We need the left side member of a laser engraver's frame. It is also the track for one end of the moving beam. Measure from its front end and its centreline.

- Length: 630 mm, flush with the cross bars at both ends.
- Cross bars: M5 screws enter from the left on the centreline, at 10, 600 and 620 mm, into the bars' ends.
- Carriage: four 24 mm wheels with 90° V treads, axles upright, 20.25 mm to each side of the centreline. Its plates leave 14 mm above and below the centreline.
- Belt: 6 mm wide, 2 mm pitch, running 6.37 mm above and below the centreline with its teeth inward. Keep dust off the upper run. A guide 5.6 mm wide must reach the lower run from underneath.
- Load: 15 N at mid-length.

The user reads positions along it from above, in millimetres. Smoke and dust are normal. 3,000 a year.

One section can be track, belt duct and frame, so I extrude it in 6063-T6, saw it to 630 mm and anodise it. It is 20 mm square, with V edges on both sides for the wheels.

The top is a closed 1.5 mm skin. The upper belt run occupies 5.4 to 6.75 mm above the centreline, inside a hollow from 3.9 to 8.5 mm. The bottom slot stays open; its 6.2 mm mouth lets the 5.6 mm guide in.

With a second moment of about 7,700 mm⁴, 15 N at the middle of the 590 mm span sags it by 15 x 590³ / (48 x 69,000 x 7,700) = 0.12 mm.

The 5.5 mm screw holes go through the core. A 9 mm counterbore from the left, 6.1 mm deep, seats each head on the slot floor, below the rail's face. Engraved ticks, 0.15 mm deep at every millimetre, make the scale and cannot wear off like print.

The model, in CadQuery:

```python
"""Left rail."""

import cadquery as cq

CELL, CORE_D, CORNER_R = 20, 4.2, 1
SLOT_MOUTH, SLOT_OPEN, SLOT_LIP, SLOT_WIDE, SLOT_DEEP, SLOT_FLOOR = 9.4, 6.2, 1.8, 11, 6.1, 5.7
SKIN, LINE_AT, LINE_DEEP = 1.5, 7, 0.25  # the closed face and its two fine lines
FLOOR = CELL / 2 - SLOT_DEEP  # slot floor from the core's middle
TICK_PITCH, TICK_DEEP, TICK_FROM, TICK_LONG = 1, 0.15, 6.4, {10: 4, 5: 3, 1: 2}
RAIL_SCALE = (20, 560)
DEPTH = 630
RAIL_SCREW_Y = (CELL / 2, DEPTH - 1.5 * CELL, DEPTH - CELL / 2)


def outline(*points):
    return cq.Workplane("ZX").polyline(points).close().extrude(DEPTH)


def ticks(scale):
    """Place and length of each mark of a scale."""
    return [(scale[0] + mm, TICK_LONG[next(step for step in TICK_LONG if mm % step == 0)]) for mm in range(0, scale[1] + 1, TICK_PITCH)]


# V-slot section, 20 x 20, with a skin in place of the slot on top
half, knee = CELL / 2, FLOOR + (SLOT_WIDE - SLOT_FLOOR) / 2
room = [(FLOOR, SLOT_FLOOR / 2), (knee, SLOT_WIDE / 2)]
vee = room + [(half - SLOT_LIP, SLOT_WIDE / 2), (half - SLOT_LIP, SLOT_OPEN / 2), (half - (SLOT_MOUTH - SLOT_OPEN) / 2, SLOT_OPEN / 2), (half, SLOT_MOUTH / 2)]
shut = room + [(half - SKIN, SLOT_WIDE / 2)]

part = cq.Workplane("ZX").rect(CELL, CELL).extrude(DEPTH).edges("|Y").fillet(CORNER_R)
part = part.cut(cq.Workplane("ZX").circle(CORE_D / 2).extrude(DEPTH))
part = part.cut(outline(*shut, *[(a, -b) for a, b in shut[::-1]]))

slot = outline(*vee, *[(a, -b) for a, b in vee[::-1]])
for angle in (90, 180, 270):
    part = part.cut(slot.rotate((0, 0, 0), (0, 1, 0), angle))

for at in (-LINE_AT, LINE_AT):
    part = part.cut(outline((half, at - LINE_DEEP), (half - LINE_DEEP, at), (half, at + LINE_DEEP)))

# screw holes, with room for the heads in the outer slot
screws = cq.Workplane("YZ", origin=(-half, 0, 0)).pushPoints([(y, 0) for y in RAIL_SCREW_Y])
part = part.cut(screws.circle(9 / 2).extrude(SLOT_DEEP))
part = part.cut(screws.circle(5.5 / 2).extrude(SLOT_DEEP + 2 * FLOOR))

# V grooves of the scale, which start at one line and run toward the outer side
for long in TICK_LONG.values():
    groove = (
        cq.Workplane("YZ")
        .polyline([(2 * TICK_DEEP, TICK_DEEP), (0, -TICK_DEEP), (-2 * TICK_DEEP, TICK_DEEP)])
        .close()
        .extrude(-long)
        .val()
    )
    grooves = (
        cq.Workplane("XY", origin=(TICK_FROM, 0, half))
        .pushPoints([(0, at) for at, length in ticks(RAIL_SCALE) if length == long])
        .eachpoint(lambda loc: groove.moved(loc), useLocalCoordinates=True)
    )
    part = part.cut(grooves)

result = part
```
